We need 1,000 a year of the ring that holds down the output bearing's outer race in a robot joint and keeps its grease in. Measured up from the collar's front face, the race (41 mm outside) ends at 2.7, though the bearing may be 0.12 mm narrow. A collar spigot, 44.58 mm across with an O-ring in its side, rises to 2.5. The turning output flange is 39 mm across from 3.0 up, and a nitrile ring, 39 mm inside with a 1 mm cord, must seal on it. The collar offers eight M1.6 threads on a 48.6 mm circle, every 45°. Outside them, on the same face, stand the heads of six M1 screws, 2 mm across and 1 mm high, on a 54.8 mm circle. A link turns above height 7 and covers the whole face. The arm's load tilts the bearing with 7 N m, and the cap may have to come off a tight seal.

Everything here turns about one axis, so the cap is turned from 7075-T6, then milled from the front and anodised.

It must bear on the race and not on the collar. Its rim therefore stops 0.2 mm above the collar's face, which leaves a gap even with a bearing 0.12 mm narrow. The 44.6 mm recess centres it on the spigot and closes the static seal. The running seal's groove is 40.8 mm across, so the cord has 0.9 mm of room and is squeezed 10%: little drag, but still in touch. The bore clears the flange by 0.2 mm.

Eight screws share the tilt; the worst sees about 4 x 7 / (8 x 0.0486) = 72 N. Their heads sit in pockets open to the rim, with 3.4 mm of metal below. The top ends at 5.6, clear of the link. The rim is 52.6 mm across, which clears the M1 heads by 0.1 mm. Two M2 threads between the screws jack the cap off. Small flutes flank each pocket.

The model, in build123d:

```python
"""Bearing cap, drawn at its height in the joint: the collar's front face, from which the brief measures, is at z = 40."""

from math import cos, dist, radians, sin
from build123d import *

COLLAR_Z = 40
CAP_Z = 45.6
CLAMP_GAP = 0.2  # left open beside a clamped race, so that the screws bear on the race of the narrowest bearing too
M16 = (1.6, 0.35, 1.8)
M2 = (2, 0.4, 2.2)
SPIGOT_R = 22.3
GROOVE_W = 1.3
CAP_R, CAP_RIM_Z, CAP_LAND_R, CAP_LAND_H, CAP_BORE_R = 26.3, 45.1, 21.3, 0.15, 19.7
CAP_SCREWS, CAP_SCREW_R, CAP_POCKET_D, CAP_POCKET_Z = 8, 24.3, 3.8, 43.6
FLUTE_D, FLUTE_OFFSET, FLUTE_R = 1, 1.8, 26.2
JACK_HOLES = (112.5, -112.5)
SEAL_GROOVE_R, SEAL_Z, CAP_BASE_Z = 20.4, 44.1, COLLAR_Z + CLAMP_GAP  # the turning O-ring is squeezed 10%
MAIN = (30, 41, 5)
MAIN_Z = 37.7
MAIN_TOP_Z = MAIN_Z + MAIN[2]


def polar(r, angle):
    return r * cos(radians(angle)), r * sin(radians(angle))


def round_case(r, angles):
    return [polar(r, a - 90) for a in angles]


def chamfered(profile):
    points = []
    for before, corner, after in zip(profile[-1:] + profile[:-1], profile, profile[1:] + profile[:1]):
        if len(corner) == 2:
            points.append(corner)
            continue
        for other in (before, after):
            share = corner[2] / dist(corner[:2], other[:2])
            points.append(tuple(c + (o - c) * share for c, o in zip(corner[:2], other)))
    return points


def section(profile):
    with BuildSketch(Plane.XZ, mode=Mode.PRIVATE) as sketch:
        Polygon(*chamfered(profile)[::-1], align=None)
    return sketch.sketch


CAP = [(CAP_LAND_R, CAP_Z), (CAP_LAND_R + CAP_LAND_H, CAP_Z - CAP_LAND_H), (CAP_R, CAP_RIM_Z, 0.15), (CAP_R, CAP_BASE_Z, 0.15), (SPIGOT_R, CAP_BASE_Z, 0.3), (SPIGOT_R, MAIN_TOP_Z), (CAP_BORE_R, MAIN_TOP_Z),
       (CAP_BORE_R, SEAL_Z - GROOVE_W / 2), (SEAL_GROOVE_R, SEAL_Z - GROOVE_W / 2), (SEAL_GROOVE_R, SEAL_Z + GROOVE_W / 2), (CAP_BORE_R, SEAL_Z + GROOVE_W / 2), (CAP_BORE_R, CAP_Z, 0.2)]

with BuildPart() as part:
    revolve(section(CAP), Axis.Z)
    with BuildSketch(Plane.XY.offset(CAP_POCKET_Z)):
        with PolarLocations(CAP_SCREW_R + 2, CAP_SCREWS):
            SlotCenterToCenter(4, CAP_POCKET_D)
    extrude(amount=CAP_Z, mode=Mode.SUBTRACT)
    with BuildSketch(Plane.XY.offset(COLLAR_Z)):
        with PolarLocations(CAP_SCREW_R, CAP_SCREWS):
            Circle(M16[2] / 2)
        with PolarLocations(FLUTE_R + 1, CAP_SCREWS), GridLocations(0, 2 * FLUTE_OFFSET, 1, 2):
            SlotCenterToCenter(2, FLUTE_D)
        with Locations(*round_case(CAP_SCREW_R, JACK_HOLES)):
            Circle(M2[0] / 2)
    extrude(amount=CAP_Z, mode=Mode.SUBTRACT)

result = part.part
```
